A 4 kg cleaning robot reverses up this ramp into its station. Take the centre line as x = 0, the floor as z = 0 and y to the rear.

The ramp meets the station's base at y = -22 and may reach forward to y = -250. It is 395 mm wide. The base offers two 6 mm pegs at (±70, -36), from z = 3.5 to 13. They stand on tongues 16 mm wide, from z = 1 to 3.5, which reach forward from the base to y = -44. The owner lifts the ramp off to rinse it.

The parked robot's ground plane is 24 mm high at y = -14 and falls 3° forward. Its 70 x 20 mm tyres stand at (±120, -14) and its caster at (0, -155). A side brush at (-112, -122) sweeps a radius of 94 mm, with bristles reaching 2 mm below that plane. Wet pads, out to x = ±132, ride only 10.5 mm above the robot's ground and must not drag. Two 12 x 6 mm rollers at x = ±33, 170 mm behind the axle and 4 mm above its ground, can carry the tail. We need 60,000 a year.

The pads reach the ramp before the tyres do, so the rollers must lift the tail first. I raise a wedge in the middle, 14 mm high where its top begins and 72 mm wide there, just enough for both rollers. Its face is 27.6° steep. The top runs on to the base and also seats the caster.

On both sides the slope climbs at 7° from a 2 mm lip. Near the top it flattens to 3° and stays 3 mm under the robot's plane, so the parked bristles hang free of it. The upper ribs and the wedge's top do reach that plane: bristles that stop over them stay bent by 2 mm, as on any floor. Cross ribs at 7.2 mm pitch give the wet tyres grip. The first four are 1 mm high and the others 2 to 3 mm. A last, higher rib chocks the tyres.

It is an ABS moulding with 3 mm walls and ribs below, in two plates. Two sockets drop over the pegs, so it lifts straight off, and each side has a finger hold.

The model, in build123d:

```python
"""Ramp."""

from math import radians, sin, tan
from build123d import *

STATION_WALL = 3
DRAFT, RIB_DRAFT = 1, 0.6
SIDE = 197.5
BACK = 242
DOCK_Y, DOCK_Z, DOCK_TILT = -14, 24, 3  # where the robot stands, nose down
RAMP_Y, RAMP_R, RAMP_LIP, RAMP_ANGLE, VERGE_Z, PLINTH_Y = -203, 60, 2, 7, 14, -22
TRACKS, TRACK_RIBS, TRACK_PITCH, TRACK_RIB_H, RAMP_PEGS = (100, 152), 24, 7.2, 2, [(70, -36), (-70, -36)]
LOW_RIBS = 4  # the first are half as high, and the side brush's hub passes over them
WEDGE = (50, 36, -179, 14)  # half widths at foot and top, and the place and height of the top's front edge
WEDGE_TAIL, LANDING = (36.5, -125, -90), 3  # behind the caster's seat it narrows to this half width, and ends this high over the ramp
CHOCK = (-26, 25.2)


def outline(*corners):
    """A face through corners (x, y), or (x, y, radius) where they are rounded."""
    path = []
    for k, corner in enumerate(corners):
        before, here, after = (Vector(c[:2]) for c in (corners[k - 1], corner, corners[(k + 1) % len(corners)]))
        if len(corner) < 3 or not corner[2]:
            path.append([here])
            continue
        a, b = (before - here).normalized(), (after - here).normalized()
        half, r = radians(a.get_angle(b)) / 2, corner[2]
        path.append([here + a * r / tan(half), here + (a + b).normalized() * (r / sin(half) - r), here + b * r / tan(half)])
    edges = [Edge.make_three_point_arc(*p) for p in path if len(p) == 3]
    edges += [Edge.make_line(p[-1], q[0]) for p, q in zip(path, path[1:] + path[:1]) if (p[-1] - q[0]).length > 1e-6]
    face = Face(Wire(edges))
    return face if face.normal_at().Z > 0 else -face


def rect(x0, x1, y0, y1, r=0):
    """r: one radius, or four from the corner (x0, y0) round to (x0, y1)."""
    radii = r if isinstance(r, tuple) else (r,) * 4
    return outline(*((x, y, k) for (x, y), k in zip(((x0, y0), (x1, y0), (x1, y1), (x0, y1)), radii)))


def centred(x, y, width, length, r=0):
    return rect(x - width / 2, x + width / 2, y - length / 2, y + length / 2, r)


def disc(d, x=0, y=0):
    return Pos(x, y) * Face(Wire.make_circle(d / 2))


def discs(d, places):
    return [disc(d, x, y) for x, y, *_ in places]


def pair(*places):
    """Each place, and its mirror image across the centre line."""
    return [(side * x, *rest) for x, *rest in places for side in (1, -1)]


def lean(height, draft=DRAFT):
    return height * tan(radians(draft))


def prisms(sketch, z0, z1, draft=DRAFT, on=Plane.XY):
    """The sketch drawn from z0 to z1 over a plane; it narrows on its way by the draft."""
    solids, rise = [], (0, 0, abs(z1 - z0))
    for face in sketch if isinstance(sketch, list) else [sketch]:
        solid = Solid.extrude_taper(face, rise, draft) if draft else Solid.extrude(face, rise)
        solids.append(on.location * Pos(0, 0, z0) * (solid if z1 > z0 else solid.mirror(Plane.XY)))
    return solids


def pad(sketch, z0, z1, draft=DRAFT, on=Plane.XY, mode=Mode.ADD):
    add(prisms(sketch, z0, z1, draft, on), mode=mode)


def pocket(sketch, z0, z1, draft=DRAFT, on=Plane.XY):
    pad(sketch, z0, z1, draft, on, Mode.SUBTRACT)


def dock_level(y):
    """The plane on which the docked robot stands."""
    return DOCK_Z + lean(y - DOCK_Y, DOCK_TILT)


def ramp_level(y):
    return RAMP_LIP + lean(y - RAMP_Y, RAMP_ANGLE)


def landing_level(y):
    """At its top the ramp flattens, and its ribs end in the docked robot's plane."""
    return dock_level(y) - LANDING


def under(level, y0, y1, down=0):
    """All that lies under a sloping level."""
    return prisms(outline((y0, -10), (y1, -10), (y1, level(y1) - down), (y0, level(y0) - down)), -SIDE - 5, SIDE + 5, 0, Plane.YZ)[0]


def verges(down=0):
    """Beside the wheel tracks the floor falls to a flat verge."""
    x, z = TRACKS[1] + 15 - 0.41 * down, VERGE_Z - down
    return [prisms(outline((s * x, z), (s * (SIDE + 9), z), (s * (SIDE + 9), z + 25), (s * (x - 25), z + 25)), -BACK, -RAMP_Y + 5, 0, Plane.XZ)[0] for s in (1, -1)]


def ramp_body(inset):
    """The wedge's top seats the caster, and runs on to the plinth as the tail rollers' way."""
    foot, top, edge, brow = WEDGE
    step = brow - ramp_level(edge)
    flank = lambda z: foot - (z + 1.2 * inset) * (foot - top) / step
    section = outline((-flank(-step), -step), (flank(-step), -step), (flank(2 * step), 2 * step), (-flank(2 * step), 2 * step))
    wedge = Pos(0, RAMP_Y, RAMP_LIP) * Rot(RAMP_ANGLE, 0, 0) * prisms(section, 5, RAMP_Y, 0, Plane.XZ)[0]
    wedge &= under(lambda y: RAMP_LIP + (y - RAMP_Y - 1) * (brow - RAMP_LIP) / (edge - RAMP_Y - 1), RAMP_Y, 0, 1.1 * inset)
    wedge &= under(ramp_level, RAMP_Y, 0, inset - step)
    wedge &= under(dock_level, RAMP_Y, 0, inset)
    narrow, y0, y1 = WEDGE_TAIL
    half = [(foot + 5 - inset, RAMP_Y - 1), (foot + 5 - inset, y0), (narrow - inset, y1), (narrow - inset, 0)]
    wedge &= prisms(outline(*half, *((-x, y) for x, y in reversed(half))), -1, 30)[0]
    slope = (under(ramp_level, RAMP_Y - 1, 0, inset) & under(landing_level, RAMP_Y - 1, 0, inset)).cut(*verges(inset)) + wedge
    return slope & prisms(rect(inset - SIDE, SIDE - inset, RAMP_Y + inset, PLINTH_Y - 0.4 - inset, (RAMP_R - inset, RAMP_R - inset, 1, 1)), 0, 30)[0]


with BuildPart() as ramp:
    add(ramp_body(0))
    add(ramp_body(STATION_WALL), mode=Mode.SUBTRACT)
    ribs = [rect(x - 0.9, x + 0.9, RAMP_Y + 30, PLINTH_Y - 2) for x, in pair((18,), (110,), (142,))] + [rect(2 - SIDE, SIDE - 2, y - 0.9, y + 0.9) for y in (-125, -75)]
    inside = ramp_body(1)
    add([rib & inside for rib in prisms(ribs, 26, 0, RIB_DRAFT)] + [socket & inside for socket in prisms(discs(10, RAMP_PEGS), 26, 3.6)])
    pocket(discs(6.4, RAMP_PEGS), 3.6, 17.6)
    places = [RAMP_Y + 5 + k * TRACK_PITCH for k in range(TRACK_RIBS)]
    treads = [(y, min(ramp_level(y) + (TRACK_RIB_H / 2 if k < LOW_RIBS else TRACK_RIB_H), dock_level(y))) for k, y in enumerate(places)]
    for y, crest in [*treads, CHOCK]:  # the last chocks the docked robot's tyres
        root = min(ramp_level(y), landing_level(y)) - 0.5
        tread = outline((y - 1.5, root), (y + 1.5, root), (y + 0.6, crest), (y - 0.6, crest))
        add([prisms(tread, s * TRACKS[0], s * TRACKS[1], 0, Plane.YZ)[0] for s in (1, -1)])
    pocket([centred(x, PLINTH_Y, 17, 10) for x, _ in RAMP_PEGS], 0, 3.8)
    pocket([centred(x, PLINTH_Y, 30, 54) for x, in pair((SIDE,))], 0, VERGE_Z - STATION_WALL)  # finger holds
    pocket(discs(8, pair((186, -34))), VERGE_Z, VERGE_Z - 0.8, 0)

result = ramp.part
```
